Background: a small posable crab stands on six of these end pieces, three of this hand. Each hangs from a clip at the knee and touches the table with its tip.

Requirements, measured from the knee pivot:
- The pivot is level and stands 43.6 to 45.7 mm above the table, depending on the leg.
- The clip's two prongs straddle a 3 mm plate. Their nubs, 1.5 mm long and 3 mm wide, drop into a 3.3 mm round hole. The root of the clip's slot is 4.2 mm from the pivot.
- The leg folds through at least 120° on the clip.
- The foot carries up to 0.17 N when the crab stands on only three feet.
- The upper leg's knee, on the clip's other side, is marked with an H and two rings; the builder must be able to match them.
- Indoor use. Yearly need: 1,200.

With the knee at most 45.7 mm up, I put the foot 45.9 mm from the pivot; a lower knee is met by slanting the leg. The clip wants a 3 mm plate, so this is laser-cut plywood, one flat curved blade.

Even held level, the leg sees only 0.17 × 45.9 = 7.8 N mm, and it is almost 10 mm deep where the curve is fullest. It can taper to a point at the foot.

The travel decides the shape at the knee. The end is rounded about the 3.3 mm hole, so the edge stays inside the clip's 4.2 mm slot root while the leg folds through 138°. The nub's diagonal is 3.35 mm, slightly more than the hole, so one narrow cut from the hole to the edge lets the rim open. An H and two rings are engraved beside it.

The model, in FreeCAD:

```python
"""Right lower leg."""

import FreeCAD as App
import Part
from FreeCAD import Vector

SHEET = 3
KERF = 0.15
MARK_DEPTH = 0.3
EYE_D = 3.3
SPLIT_LENGTH = 4.5  # one pass of the beam splits each eye from its centre to the edge
RING_D = 2
CLIP_SIGN = (2.6, 1.8)
LOWER_LEG_LENGTH = 45.9
LOWER_LEG = [
    [(LOWER_LEG_LENGTH, 0), (43, 4), (39, 7.6), (33, 10.7), (27, 12.7), (20, 13.6), (15, 13.4)],
    [(15, 13.4), (11, 11.9), (5, 8.9), (-0.8, 5.8)],
    [(-0.8, 5.8), (-2.5, 4.2), (-3.3, 1.5), (-3.1, -1.2), (-1.8, -3), (0.3, -3.8), (4, -3.2), (9, -1.1), (13, 1.6)],
    [(13, 1.6), (20, 3.9), (27.7, 5.5)],
    [(27.7, 5.5), (34, 4.3), (40, 1.8), (45.2, -0.2)],
    [(45.2, -0.2), (LOWER_LEG_LENGTH, 0)],
]
LOWER_LEG_SPLIT = 197
LOWER_LEG_MARKS = [("clip", 3.4, 1.6, 18), ("ring", 5.6, 4.2, 0), ("ring", 6.7, 1.7, 0)]


def outline(runs):
    edges = []
    for run in runs:
        points = [Vector(x, y, 0) for x, y in run]
        if len(points) == 2:
            edges.append(Part.LineSegment(*points).toShape())
        else:
            curve = Part.BSplineCurve()
            curve.interpolate(points)
            edges.append(curve.toShape())
    return Part.Face(Part.Wire(edges))


def eye(at, split):
    """A pivot hole, split to the nearest edge."""
    hole = Part.makeCylinder(EYE_D / 2, SHEET)
    slit = Part.makeBox(SPLIT_LENGTH, KERF, SHEET, Vector(0, -KERF / 2, 0))
    slit.rotate(Vector(0, 0, 0), Vector(0, 0, 1), split)
    return hole.fuse(slit).removeSplitter().translated(Vector(at[0], at[1], 0))


def sign(kind):
    """One pairing mark, a beam wide. Rings pair the legs, triangles the claws, squares the swimmers; an H says that a clip goes between."""
    if kind == "clip":
        length, width = CLIP_SIGN
        bars = [
            Part.makeBox(length, KERF, MARK_DEPTH, Vector(-length / 2, y - KERF / 2, 0))
            for y in (-width / 2, width / 2)
        ]
        web = Part.makeBox(KERF, width, MARK_DEPTH, Vector(-KERF / 2, -width / 2, 0))
        return web.multiFuse(bars).removeSplitter()
    outer = Part.makeCylinder((RING_D + KERF) / 2, MARK_DEPTH)
    inner = Part.makeCylinder((RING_D - KERF) / 2, MARK_DEPTH)
    return outer.cut(inner)


def marks(table):
    """The pairing marks of a piece, on its upper face."""
    shapes = []
    for kind, x, y, turn in table:
        mark = sign(kind)
        mark.Placement = App.Placement(Vector(x, y, SHEET - MARK_DEPTH), App.Rotation(Vector(0, 0, 1), turn))
        shapes.append(mark)
    return shapes


leg = outline(LOWER_LEG).extrude(Vector(0, 0, SHEET))
leg = leg.cut(eye((0, 0), LOWER_LEG_SPLIT))
for mark in marks(LOWER_LEG_MARKS):
    leg = leg.cut(mark)

result = leg
Part.show(result)
```
